Needed at 80,000 a year, this straight piece of a current transformer's housing also anchors one screw that presses a pad on a busbar. It is an open-backed tray for epoxy, 25 mm wide and 32 deep, between two seams 20 mm apart. At each seam the neighbour's lip enters, 0.6 to 2.0 mm past the seam, inset 1.1 at the sides and 1.05 at the front. Staples 10 x 3 mm with 7 mm prongs bridge the rims.

The M5 screw runs across the limb at mid-length, 5.5 mm in front of the front face. Its nut is 8 mm across flats and 4 high. Measured from the limb's outer face, the 8 mm screw head must be free to travel in to 6 mm, and the pad's hub comes back to 25 mm. The push back on the nut, toward the outer face, is 140 N, or 460 N from a heavy hand. Indoors, V-0 plastic.

Tray and nut holder are one injection moulding in PC-ABS V0, which cements to its neighbours. Both ends stop 0.6 short of the seam and are rebated 1.5 deep for the lips, with 0.05 left for cement.

The bracket stands 9.5 mm off the front and is 13.6 wide at its root. Its block runs from 12.7 to 22 mm from the outer face, clear of both the head's travel and the hub. A slot 8.1 x 4.1, open to the front, takes the nut and stops it turning. The screw's hole is 5.4 mm with a mouth of only 4.5, so an M5 screw cannot slip out forwards, and it keeps the nut in too.

The ledge under the nut is about 3.4 thick. The nut bears on about 21 mm² of it: 7 MPa as fitted and 22 MPa under the heavy hand. Two gussets, 9.2 apart, brace the block and let the 8 mm head pass between them.

CAD program (CadQuery, mm):

```python
"""Short span. x runs from one seam, y from the front face toward the open back, z from the limb's middle.

The limb's outer face is at z = -12.5; bracket() and its sizes count z from that face, and the last line shifts it there.
"""

import math
import cadquery as cq

LIMB, DEPTH = 25, 32
WALL, FLOOR, DRAFT = 2.2, 2.1, 0.5
EDGE_R = 1
SHORT_SPAN = 20
GROOVE_PITCH, GROOVE_W, GROOVE_DEEP = 10, 1.2, 0.5
KEY_L, KEY_H, PLAY = 10, 3, 0.1
PRONG_X, PRONG_W, PRONG_T, PRONG_L = 4.1, 1.6, 1, 7
LIP_L, BOND = 1.4, 0.05  # each seam is a cemented half lap, which locates the trays and holds the resin
BUTT = GROOVE_W / 2  # trays meet at the edge of a groove
LEAN = math.tan(math.radians(DRAFT))
BRACKET_W, BRACKET_OUT, BRACKET_DRAFT, BRACKET_R, BLOCK_FROM, BLOCK_TO = 13.6, 9.5, 6, 1.5, 12.7, 22
GUSSET_FROM, GUSSET_FOOT, GUSSET_GAP = 1.8, 1.5, 9.2
NUT_AT, NUT_AF, NUT_H = 16.2, 8, 4  # DIN 934 M5
KEYHOLE_MOUTH = 4.5
KEYHOLE = 5.4
CLAMP_Y = -5.5


def limb_section(inset, front):
    """Across a limb, with its draft: inset from both walls, from y = front to the rim."""
    half = LIMB / 2 - inset
    narrow = half - LEAN * (DEPTH - front)
    return (
        cq.Sketch()
        .polygon([(front, -narrow), (DEPTH, -half), (DEPTH, half), (front, narrow), (front, -narrow)])
        .vertices("<X")
        .fillet(EDGE_R)
        .reset()
    )


def groove():
    """Cutter for the groove that runs round a limb at each seam and every 10 mm."""
    core = cq.Workplane("YZ").placeSketch(limb_section(GROOVE_DEEP, GROOVE_DEEP)).extrude(GROOVE_W, both=True)
    return (
        cq.Workplane("ZX", origin=(0, -GROOVE_DEEP, 0))
        .rect(2 * LIMB, GROOVE_W)
        .extrude(DEPTH + 2 * GROOVE_DEEP, taper=DRAFT)
        .cut(core)
    )


def rebate_end():
    """Cutter for the end that takes a lip, with +x outward."""
    return (
        cq.Workplane("YZ", origin=(-BUTT - LIP_L - PLAY, 0, 0))
        .placeSketch(limb_section(WALL / 2 - BOND, FLOOR / 2 - BOND))
        .extrude(LIP_L + PLAY)
    )


def straight_tray(length):
    """A straight tray from x = 0, with a seam there and at its far end."""
    start = cq.Workplane("YZ", origin=(BUTT, 0, 0))
    inside = start.placeSketch(limb_section(WALL, FLOOR)).extrude(length - 2 * BUTT)
    end = rebate_end()

    # the keys of both seams: a notch in each rim, and grooves for the prongs
    notches = (
        cq.Workplane("XZ", origin=(length / 2, DEPTH, 0))
        .rarray(length, LIMB - WALL, 2, 2)
        .rect(KEY_L + 2 * PLAY, 2 * WALL)
        .extrude(KEY_H)
    )
    prongs = (
        cq.Workplane("XZ", origin=(length / 2, DEPTH - KEY_H, 0))
        .rarray(length - 2 * PRONG_X, LIMB - 2 * WALL, 2, 2)
        .rect(PRONG_W + 3 * PLAY, 2 * (PRONG_T + PLAY))
        .extrude(PRONG_L + PLAY, taper=DRAFT)
    )

    return (
        cq.Workplane("YZ", origin=(BUTT, 0, 0))
        .placeSketch(limb_section(0, 0))
        .extrude(length - 2 * BUTT)
        .cut(inside)
        .cut(groove().translate((GROOVE_PITCH, 0, 0)))
        .cut(end.mirror("YZ"))
        .cut(end.translate((length, 0, 0)))
        .cut(notches)
        .cut(prongs)
    )


def flared(y, z, width, height, depth):
    """Cutter that starts as a rectangle centred on (0, y, z) and widens with the draft toward -y."""
    spread = 2 * LEAN * depth
    return (
        cq.Workplane("XZ", origin=(0, y, z))
        .rect(width, height)
        .workplane(offset=depth)
        .rect(width + spread, height + spread)
        .loft(ruled=True)
    )


def bracket():
    """Holds a nut; the keyhole round the screw keeps both from coming out to the front."""
    back = BRACKET_W / 2
    front = back - (BRACKET_OUT + GROOVE_DEEP) * math.tan(math.radians(BRACKET_DRAFT))
    root, foot, toe = (0, BLOCK_TO), (-GUSSET_FOOT, GUSSET_FROM + PLAY), BLOCK_TO + BRACKET_R + PLAY
    side = (
        cq.Sketch()
        .polygon([
            (GROOVE_DEEP, toe), (0, toe), root, (-BRACKET_OUT, BLOCK_TO - 2 * PLAY), (-BRACKET_OUT, BLOCK_FROM),
            foot, (GROOVE_DEEP, GUSSET_FROM), (GROOVE_DEEP, toe),
        ])
        .vertices(cq.selectors.NearestToPointSelector((*root, 0)) + cq.selectors.NearestToPointSelector((*foot, 0)))
        .fillet(BRACKET_R)
        .reset()
    )
    profile = cq.Workplane("YZ").placeSketch(side).extrude(BRACKET_W, both=True)
    keyhole = cq.Workplane("XY", origin=(0, CLAMP_Y, 0)).circle(KEYHOLE / 2).extrude(LIMB)
    return (
        cq.Workplane("XY")
        .polyline([(-back, GROOVE_DEEP), (-front, -BRACKET_OUT), (front, -BRACKET_OUT), (back, GROOVE_DEEP)])
        .close()
        .extrude(LIMB)
        .intersect(profile)
        .cut(flared(GROOVE_DEEP, BLOCK_FROM / 2, GUSSET_GAP, BLOCK_FROM, 2 * BRACKET_OUT))
        .cut(flared(0, NUT_AT + NUT_H / 2, NUT_AF + PLAY, NUT_H + PLAY, 2 * BRACKET_OUT))
        .cut(flared(CLAMP_Y, LIMB / 2, KEYHOLE_MOUTH, LIMB, BRACKET_OUT))
        .cut(keyhole)
    )


length = SHORT_SPAN

result = straight_tray(length).union(bracket().translate((length / 2, 0, -LIMB / 2)))
```
